Each front motor pod of a small drone needs a support to the floor that also closes the pod from below and holds a 2.4 GHz antenna strip, 24 × 1.4 × 0.6 mm, away from the motor. The pod's underside is 34.4 mm above the floor and 18.8 mm across, with walls 1.2 mm thick. From its axis, looking outward along the arm, two screw bosses of 3.3 mm, for 1.4 mm tapping screws, stand 1.4 mm out and 6.4 mm to either side. A lamp board fills the rim 22° to one side of the arm: to the right on one pod, to the left on the other, as the pods are mirror images. A hard landing presses 6 N up through the foot. The antenna's lead passes up into the pod. One design should suit both pods, 120,000 a year.

The antenna settles the material: metal would screen it, so the leg is ABS. It is injection moulded and hollow, with 1 mm walls and the antenna glued inside.

The leg leans by 6°, so the landing's 6 N acts about 34.3 × sin 6° = 3.6 mm off its top and bends it with only 22 N mm. Strength therefore doesn't set the section. It tapers from about 10 × 7 mm to 8 × 5 mm, and the mould draws it along its own axis. The hollow stops 3.1 mm above the sole, which leaves a solid foot to wear.

A 1.4 mm round flange closes the pod, and two countersunk screws hold it. Three 1.6 mm pegs on the flange stand against the pod's wall and bosses with 0.1 to 0.2 mm of play and guide it into place; the screws' conical heads then centre it. The single peg at 57.5° clears the lamp board on either hand of pod, so one mould serves both.

The model, in build123d:

```python
"""Leg. It stands along z; its flange closes the pod. The origin lies in the pod's underside, 1.6 mm outward of the pod's axis; x points outward along the arm, and z leans outward by 6 degrees from upright."""

import math
from build123d import *

SMALL_CLEAR = 1.6
COVER_T = 1.4
COVER_SINK = 0.15
COVER_HEAD = 2.6
POD_R = 9.3
POD_DEEP = 8.8
POD_SCREWS = [(1.4, 6.4), (1.4, -6.4)]  # from the pod's axis: outward along the arm, and to the left
LEG_LEAN, LEG_OFFSET = 6, 1.6
LEG_PEG_R, LEG_PEGS = 7.35, (57.5, 98, -98)  # they stand against the pod's wall and bosses
LEG = [(0, 5, 3.7), (-12, 4.6, 3.3), (-32.2, 4, 2.7), (-33.7, 3.6, 2.3), (-34.3, 2.8, 1.6)]  # down its axis, half length, half width
CUT = Mode.SUBTRACT


def tan(angle):
    return math.tan(math.radians(angle))


def polar(radius, angle):
    return radius * math.cos(math.radians(angle)), radius * math.sin(math.radians(angle))


def spot(axis, s, u, v):
    return Vector({"x": (s, u, v), "y": (u, s, v), "z": (u, v, s)}[axis])


def contour(corners, axis, s):
    """A closed outline square to an axis. A corner is (u, v), or (u, v, r) if it is rounded over r; r = None bows the whole side toward it."""
    points, count = [spot(axis, s, *c[:2]) for c in corners], len(corners)
    sizes = [c[2] if len(c) > 2 else 0 for c in corners]

    def leaves(i, j):
        side = points[j % count] - points[i]
        most = side.length * (0.75 if sizes[j % count] == 0 else 0.49)
        return points[i] + side.normalized() * (sizes[i] * most / (sizes[i] ** 4 + most ** 4) ** 0.25)

    edges = []
    for i, size in enumerate(sizes):
        if size is not None:
            j = (i + 1) % count
            if size:
                edges.append(Edge.make_bezier(leaves(i, i - 1), points[i], leaves(i, j)))
            if sizes[j] is None:
                edges.append(Edge.make_bezier(leaves(i, j), points[j], leaves((j + 1) % count, j)))
            else:
                edges.append(Edge.make_line(leaves(i, j), leaves(j, i)))
    return Wire(edges)


def normals(corners):
    """The inward normal of each side of an anticlockwise outline."""
    return [Vector(a[1] - b[1], b[0] - a[0]).normalized() for a, b in zip(corners, corners[1:] + corners[:1])]


def inset(corners, by):
    """An anticlockwise outline with its sides moved inward, by one amount or by one each."""
    ways, out = normals(corners), []
    by = by if isinstance(by, list) else [by] * len(corners)
    for i, corner in enumerate(corners):
        middle = (ways[i - 1] + ways[i]).normalized()
        across = Vector(-middle.Y, middle.X)
        c, s = ways[i].dot(middle), ways[i].dot(across)
        move = middle * ((by[i] + by[i - 1]) / (2 * c)) + across * ((by[i] - by[i - 1]) * s / (2 * (s * s + 0.05 * (1 - abs(s) * 2) ** 2 * (abs(s) < 0.5))))
        size = corner[2] if len(corner) > 2 else 0
        out.append((corner[0] + move.X, corner[1] + move.Y, size and max(size - min(by[i], by[i - 1]) * s / c, 0.4)))
    return out


def post(u, v, s0, s1, d, draft=0.0, axis="z"):
    """A boss or hole that is d across at s0; with draft it narrows toward s1, with negative draft it widens."""
    plane, length = Plane(origin=spot(axis, s0, u, v), z_dir=spot(axis, s1 - s0, 0, 0)), abs(s1 - s0)
    return Solid.make_cone(d / 2, d / 2 - length * tan(draft), length, plane) if draft else Solid.make_cylinder(d / 2, length, plane)


LEG_IN_POD = Pos(LEG_OFFSET, 0, -POD_DEEP) * Rot(0, LEG_LEAN, 0)


def leg_skin(wall=0.0):
    rows = [(3, LEG[0][1] + 0.1, LEG[0][2] + 0.1), *(LEG[1:3] if wall else LEG[1:])]
    section = lambda z, long, wide: [(long, -0.45 * wide, 1), (long, 0.45 * wide, 1), (0.1 * long, wide, 1.5), (-long, 0.6 * wide, 1.3), (-long, -0.6 * wide, 1.3), (0.1 * long, -wide, 1.5)]
    if wall:
        return Solid.make_loft([contour(inset(section(*row), wall), "z", row[0] + 1) for row in (rows[0], rows[-1])], ruled=True)
    return Solid.make_loft([contour(section(*row), "z", row[0]) for row in rows], ruled=True)


def countersink(x, y, z):
    """The seat of a flange screw's head, in an underside at z."""
    return post(x, y, z - 0.3, z + COVER_SINK + 0.55, COVER_HEAD + 2 * (COVER_SINK + 0.3), 45)


flange = LEG_IN_POD.inverse() * Pos(0, 0, -POD_DEEP)
with BuildPart() as leg:
    add(leg_skin())
    add(flange * post(0, 0, -COVER_T, 0, 2 * POD_R + 0.25))
    add([leg_skin(1), flange * post(0, 0, 0, 9, 30)], mode=CUT)
    add([post(at.X, at.Y, at.Z - 0.3, at.Z + 1.4, 1.6, 8) for turn in LEG_PEGS for at in [(flange * Pos(polar(LEG_PEG_R, turn))).position]])
    for x, y in POD_SCREWS:
        at = (flange * Pos(x, y, -COVER_T / 2)).position
        add([post(at.X, at.Y, at.Z - 2, at.Z + 2, SMALL_CLEAR + 0.15), flange * countersink(x, y, -COVER_T)], mode=CUT)

result = leg.part
```
